The bucket of a small loader turns on this pin at its undriven side. Distances run outward along the pin, from the inner end of the bucket's pivot hub.

- Pivot hub: 6 mm bore, 0 to 16.5 mm, turning with the bucket. An M3 set screw presses at 6.5 mm.
- Loose spacer: 6.2 mm bore, 16.5 to 20.5 mm.
- Bronze bush in the arm: 6 mm bore, 21 to 30 mm. The pin turns in it.
- Collar: 6 mm bore, 30.2 to 36.2 mm, with an M3 set screw at its middle.
- The pin goes in from inside the bucket and must not pass through the hub.
- Load: up to 45 N across the pin at the bush; slow swings of 150 degrees.
- Dry granules and dust; no regular oiling.
- Quantity: 10 a year.

The hub, bush and collar all have 6 mm bores, so the pin is one plain diameter with a head. At 5.96 mm it slides through all three and runs in the bush with 0.04 mm of play.

The load is light. From the hub's end to the middle of the bush is 9 mm, so bending is 45 x 9 = 405 N mm, or about 20 MPa.

Stainless 303 turns easily and won't rust among granules, where nobody will oil it. After turning, the pin is ground to its running size, which gives the bronze a smooth surface.

An 8 mm head, 2 mm thick, stops against the hub's inner end and sets the pin's depth before the set screw is tightened. The other end has a 0.5 mm chamfer to find its way into the bush. The shank is 50 mm long and stands 13.8 mm beyond the collar.

CAD program (OpenSCAD, mm):

```openscad
// Tilt pin.

$fn = 96;

LEAD_IN = 0.5;
PIN_D = 6;
PIN_PLAY = 0.04;
TILT_PIN_L = 50;
PIN_HEAD_D = 8;
PIN_HEAD_L = 2;

module pin(length) {
    r = (PIN_D - PIN_PLAY) / 2;
    rotate_extrude()
        polygon([
            [0, -PIN_HEAD_L],
            [PIN_HEAD_D / 2, -PIN_HEAD_L],
            [PIN_HEAD_D / 2, 0],
            [r, 0],
            [r, length - LEAD_IN],
            [r - LEAD_IN, length],
            [0, length]
        ]);
}

pin(TILT_PIN_L);
```
